- Makes the flame ports of a petrol burner: gas flows outward through it and burns at its edge. Four are used in each stove, so 200,000 a year.
- Lies between two flat faces 1.2 mm apart, which reach from 36 to 44 mm diameter. Datum is the lower face.
- Centred on a 13 mm spigot, which has a flat 5.5 mm from its axis, also while the clamp is slack.
- Gas comes out of the spigot's side, through four 5 mm ports a quarter turn apart, and must reach the whole ring.
- Each ring opens at least 75 mm² for gas, in channels no higher than 1 mm, so that the flame cannot strike back.
- Clamped with 250 N, red hot nearby, rained on when cold.

At 200,000 a year this has to be a pressing: stainless 304 sheet, 0.4 mm thick, blanked with its tabs, then corrugated and trimmed.

Eighteen radial waves, 0.8 mm high, fill the 1.2 mm between the faces. They leave about 0.8 x π x 36 = 90 mm² for gas, and no channel is higher than 0.8 mm. The flanks slope at 24°, which lengthens the sheet there by only 9%.

Six inner tabs, 3 mm wide, end on a 13.3 mm circle and so centre the ring with 0.15 mm of play round the spigot. Where a tab faces a port or the flat, the ring can shift further: at worst, with one tab at the flat and the next in a port, by about 0.6 mm of its 4 mm width. Between the tabs the gas spreads freely. Every third wave runs on along a tab, so the corrugation need not die out at the tab's root.

The part in FreeCAD (millimetres):

```python
"""Wavy ring."""

from math import atan, cos, sin, tan
import FreeCAD as App
import Part
from FreeCAD import Vector

RING_OD, RING_ID, RING_T = 44, 36, 0.4
WAVES = 18
WAVE_H = 0.8
WAVE_TOP = 1.4
WAVE_BASE = 5
WAVE_R = 1.2
TABS, TAB_W, TAB_CIRCLE = 6, 3, 13.3  # they centre each ring on the spigot; at most two at a time can enter its ports
RING_PITCH = WAVE_H + 2 * RING_T


def ring_blank():
    tab_start, tab_end = TAB_CIRCLE / 2, (RING_OD + RING_ID) / 4  # the tabs run into the middle of the ring
    tab = Part.makeBox(tab_end - tab_start, TAB_W, RING_PITCH, Vector(tab_start, -TAB_W / 2, 0))
    tabs = [tab.rotated(Vector(0, 0, 0), Vector(0, 0, 1), 360 / TABS * i) for i in range(TABS)]
    ring = Part.makeCylinder(RING_OD / 2, RING_PITCH).cut(Part.makeCylinder(RING_ID / 2, RING_PITCH))
    return ring.multiFuse(tabs).removeSplitter()


def wave(lift, start, end):
    """One radial wave along +x, with rounded bends."""
    slope = atan(2 * WAVE_H / (WAVE_BASE - WAVE_TOP))
    spread = lift * tan(slope / 2)
    base, top, half = WAVE_BASE / 2 + spread, WAVE_TOP / 2 + spread, WAVE_BASE / 2 + 0.4
    crest = lift + WAVE_H
    base_r, top_r = WAVE_R - lift, WAVE_R + lift - RING_T
    # from each corner to the ends of its arc
    b = base_r * tan(slope / 2)
    t = top_r * tan(slope / 2)
    bx, bz = b * cos(slope), b * sin(slope)
    tx, tz = t * cos(slope), t * sin(slope)
    # the middle of each arc, from its level end
    mx, mz = sin(slope / 2), 1 - cos(slope / 2)
    side = [
        (-half, lift - WAVE_H),
        (-half, lift),
        (-base - b, lift),
        (-base - b + base_r * mx, lift + base_r * mz),
        (-base + bx, lift + bz),
        (-top - tx, crest - tz),
        (-top + t - top_r * mx, crest - top_r * mz),
        (-top + t, crest),
    ]
    p = [Vector(start, y, z) for y, z in side] + [Vector(start, -y, z) for y, z in reversed(side)]
    curves = [
        Part.LineSegment(p[0], p[1]),
        Part.LineSegment(p[1], p[2]),
        Part.Arc(p[2], p[3], p[4]),
        Part.LineSegment(p[4], p[5]),
        Part.Arc(p[5], p[6], p[7]),
        Part.LineSegment(p[7], p[8]),
        Part.Arc(p[8], p[9], p[10]),
        Part.LineSegment(p[10], p[11]),
        Part.Arc(p[11], p[12], p[13]),
        Part.LineSegment(p[13], p[14]),
        Part.LineSegment(p[14], p[15]),
        Part.LineSegment(p[15], p[0]),
    ]
    profile = Part.Wire([curve.toShape() for curve in curves])
    return Part.Face(profile).extrude(Vector(end - start, 0, 0))


def wave_form(lift, margin):
    """All that lies under a ring of radial waves whose valleys are at z = lift. Every third wave runs on along a tab."""
    end = RING_OD / 2 + margin
    form = Part.makeCylinder(end + WAVE_BASE, WAVE_H, Vector(0, 0, lift - WAVE_H))
    short = wave(lift, RING_ID / 2 - margin, end)
    long = wave(lift, TAB_CIRCLE / 2 - margin, end)
    waves = []
    for i in range(WAVES):
        radial = long if i % (WAVES // TABS) == 0 else short
        waves.append(radial.rotated(Vector(0, 0, 0), Vector(0, 0, 1), 360 / WAVES * i))
    return form.multiFuse(waves).removeSplitter()


result = ring_blank().common(wave_form(RING_T, 1)).cut(wave_form(0, 1)).removeSplitter()
Part.show(result)
```
